Inside an ultra-high-vacuum chamber, a lens and a mirror face each other across a glowing molecular beam. Each needs a carrier that slides on four rods for focusing. One design should serve both.

- Datum: the chamber's centre, with the optical axis level. The rods are 5.97 thick and stand on a 60 mm square about that axis.
- Optics are 50.8 across. The lens's flat face is at 54 and its edge is 3 thick; the mirror's front is at 53.5 and its edge 7.7 thick.
- Threaded rings (2.035 inch, 40 threads an inch, 2.5 thick) hold each optic from both sides.
- A fixed bracket starts at 64.5. Focus moves 0.5 either way, by hand, and is then locked from above.
- A laser 18 wide crosses the centre level, at 45° to the axis, and must pass between the carriers.
- The heavier optic weighs 45 g.
- 1e-9 mbar, no trapped gas, 120 °C bake, little stray light.
- Two a chamber, 100 a year.

Mirror and two rings add up to 7.7 + 5 = 12.7, so the plate is 12.7 thick. With its inner face at 51 it ends at 63.7, which leaves 0.8 of outward focus before the bracket. It is 71.1 square. That leaves 2.5 of metal outside the rod holes and about 22 mm between the plates for the diagonal laser.

The plate is milled from 6061 and black anodised against stray light. One threaded bore takes either optic. A 2 mm vent, 4.5 from the inner face, meets the edge of both lens and mirror, so the gas between the rings escapes.

The rod holes are 6.05, for a sliding fit. Four M3 holes from the top edge cut into the sides of the upper two, where set screws wedge the rods. Those holes are drilled first, in solid metal, or the drill would wander. They open into the rod holes and trap no gas.

Locking may push a loose plate by more than half a millimetre, so it must be held by hand; to be tested.

The model, in build123d:

```python
"""Cage plate. The inner face is z = 0, 51 from the chamber's centre; z runs outward along the optical axis and y is up."""

from collections import namedtuple
from math import radians, tan
from build123d import *

Thread = namedtuple("Thread", "d pitch core clear")
M3 = Thread(3, 0.5, 2.5, 3.4)
OPTIC_THREAD = Thread(51.7, 0.635, 51, None)  # 2.035-40 lens tube thread
DRILL_POINT, HOLE_CHAMFER = 118, 0.3
CAGE_PITCH = 60
SLIDE_HOLE = 6.05  # the plates run on four rods that the screws in the fixed brackets push to one side
VENT_D, VENT_Z = 2, 4.5  # lets the gas out from between the two retaining rings
PLATE_W, PLATE_T, PLATE_CORNER, PLATE_EDGE = 71.1, 12.7, 2.5, 0.5
SET_SCREW_X = 26.6
SET_SCREW_PITCH = 6.6
SET_TAPPED, SET_DRILLED = 5.5, 7


def section(*points):
    """A closed outline of (radius, height) in the XZ plane."""
    with BuildSketch(Plane.XZ) as outline:
        with BuildLine():
            Polyline(*points, close=True)
        make_face()
    return outline.sketch


def tapped_hole(thread, tapped, drilled, mouth=HOLE_CHAMFER):
    """The room of a blind tapped hole below z = 0."""
    major, core = thread.d / 2, thread.core / 2
    point = drilled + core / tan(radians(DRILL_POINT / 2))
    lead_in = [(major + mouth, 0), (major, -mouth)] if mouth else [(major, 0)]
    with BuildPart() as hole:
        revolve(section((0, 0), *lead_in, (major, -tapped), (core, -tapped), (core, -drilled), (0, -point)), Axis.Z)
    return hole.part


SET_SCREW_SPOTS = [(side * SET_SCREW_X, (PLATE_T + row * SET_SCREW_PITCH) / 2) for side in (-1, 1) for row in (-1, 1)]

hole = tapped_hole(M3, SET_TAPPED, SET_DRILLED, mouth=0)
with BuildPart() as plate:
    with BuildSketch() as outline:
        Rectangle(PLATE_W, PLATE_W)
        chamfer(outline.vertices(), PLATE_CORNER)
    extrude(amount=PLATE_T)
    rims = plate.edges().group_by(Axis.Z)
    chamfer(rims[0] + rims[-1], PLATE_EDGE)
    Hole(OPTIC_THREAD.d / 2)
    chamfer(plate.edges().filter_by(GeomType.CIRCLE), HOLE_CHAMFER)
    with GridLocations(CAGE_PITCH, CAGE_PITCH, 2, 2):
        Hole(SLIDE_HOLE / 2)
    with BuildSketch(Plane.XZ), Locations((0, VENT_Z)):
        Circle(VENT_D / 2)
    extrude(amount=PLATE_W / 2, mode=Mode.SUBTRACT)
    with Locations(*[Pos(x, PLATE_W / 2, z) * Rot(-90, 0, 0) for x, z in SET_SCREW_SPOTS]):
        add(hole, mode=Mode.SUBTRACT)

result = plate.part
```
